Please design the floor on which a robot's cable coil slides. The coil, about a metre of bundle 21.5 mm thick and under 1 kg, lies inside the round base and winds and unwinds as the robot turns 160° each way. It must not drop out when the robot is lifted off its pedestal.

Heights are from the base's underside, which stands on the flat pedestal:
- A recess, 7 deep, 224 × 204 with corners of radius 36, is milled into the underside, centred on the turning axis.
- The base's round hollow, 233 in diameter, breaks through it concentrically. Behind, it opens into a box, where the bundle is clamped.
- Four M4 threads stand in the recess floor, on 192 × 160.

The belt drive above is serviced from below, so the part has to come off with hand tools. Indoors, 5 to 40 °C. One per robot, 100 a year.

The load is only the coil's own weight; what counts is that the leads slide easily and don't wear. A flat sheet of polypropylene does that. At 1 mm it takes little of the 7 mm recess, and it is cut by laser without a tool.

The outline joins two shapes. A disc of 228 fills the round hollow, with 2.5 mm to spare along its wall, so the coil finds no gap there; toward the box the clamp holds the bundle. A rectangle of 222 × 202 with 35 mm corners fills the recess with 1 mm of play. Its four corners reach past the hollow on to solid metal, where the threads are.

The holes are 4.5 for M4. With low button heads, 2.2 high, the screws end 3.8 mm above the pedestal. Four screws out, and the coil and the belt drive above it can be reached.

The model, in OpenSCAD:

```openscad
// Coil tray. The harness's coil slides on it as axis 1 winds it, and stays in the base when the robot is lifted.
//
// z = 0 is the sheet's upper face, which lies against the recess floor, 7 above the base's underside; z points down.

$fn = 360;

CLEAR_4 = 4.5;
TRAY_RECESS = [224, 204, 36];
TRAY_T = 1;
TRAY_D = 228;
TRAY_PLAY = 1;
TRAY_SCREWS = [192, 160];
eps = 0.01;

module corners_of(length, width) {
    for (x = [-1, 1], y = [-1, 1])
        translate([x * length / 2, y * width / 2, 0])
            children();
}

module rounded(length, width, radius) {
    offset(r = radius)
        square([length - 2 * radius, width - 2 * radius], center = true);
}

module tray_outline(inset = 0) {
    rounded(TRAY_RECESS[0] - 2 * inset, TRAY_RECESS[1] - 2 * inset, TRAY_RECESS[2] - inset);
}

module plan() {
    tray_outline(TRAY_PLAY);
    circle(d = TRAY_D);
}

module tray() {
    difference() {
        linear_extrude(TRAY_T)
            plan();
        corners_of(TRAY_SCREWS[0], TRAY_SCREWS[1])
            translate([0, 0, -eps])
                cylinder(d = CLEAR_4, h = TRAY_T + 2 * eps);
    }
}

tray();
```
